- When a robot's lift overruns its upper end, this part on the moving bracket strikes a buffer under the arm.
- Datum: the bracket's top face, in cast aluminium. A 6 mm hole goes 10 mm down from it.
- Contact must begin with the buffer's face 20.5 mm above the datum.
- The buffer is urethane between steel plates, 25 mm across, centred over the hole.
- Energy: 15 J, taken up over 10 mm, so about 2 × 15 / 0.010 = 3,000 N at the end.
- A 12 mm rod joint stands 22 mm from the hole's axis.
- It is seen from outside and must not work loose with shocks. Indoor air. One for each robot, 400 a year.

The blow is pure compression, 3,000 N at its end. A pin resting on the bottom of a 6 mm hole would put over 100 MPa on cast aluminium. I give the post a shoulder 14 mm across, which spreads the force over 126 mm² of the bracket's face: 24 MPa.

It is turned from C45 bar in one piece. The 5.97 mm spigot goes 9 mm into the 10 mm hole, so the shoulder seats before the spigot does. The small play takes retaining compound, which keeps it in place without a thread. Bare C45 would rust in sight, so the post is painted white. The spigot and the underside of the shoulder are masked, as paint would use up the 0.03 mm of play and spoil the seat.

Above the shoulder a cone leads to a shank that tapers from 9 to 7 mm, and the tip is 6 mm across. That is the smallest loaded section, at 3,000 / 28 = 106 MPa, well within C45. The buffer's steel plate spreads the force over the urethane, so a small tip is enough. The height of 20.5 mm sets where contact begins.

The part in CadQuery (millimetres):

```python
"""Stop post."""

import cadquery as cq

STROKE = 400
OVERRUN = 2  # of the lift at each end, before its stops
LIFT_POSE = 25
TUB_LOW = 464
BRACKET_TOP = 398
LIFT_ENDS = LIFT_POSE - STROKE - OVERRUN, LIFT_POSE + OVERRUN
LIFT_BUFFER = dict(m=6, stud=6, d=25, h=20)


def turned(points):
    """A half section (radius, z) revolved about z."""
    return cq.Workplane("XZ").polyline(points).close().revolve(360, (0, 0), (0, 1))


UNDER_SEAT = TUB_LOW + 1.5
STOP_POST_D = 6
STOP_POST_IN = 10
STOP_POST_H = UNDER_SEAT - LIFT_BUFFER["h"] - LIFT_ENDS[1] - BRACKET_TOP
STOP_POST_PROFILE = [
    (2.5, 1 - STOP_POST_IN),
    (STOP_POST_D / 2 - 0.015, 2 - STOP_POST_IN),
    (STOP_POST_D / 2 - 0.015, 0),
    (7, 0),
    (7, 2),
    (4.5, 4.5),
    (3.5, STOP_POST_H - 0.5),
    (3, STOP_POST_H),
]


def make_stop_post():
    return turned([(0, 1 - STOP_POST_IN), *STOP_POST_PROFILE, (0, STOP_POST_H)])


result = make_stop_post()
```
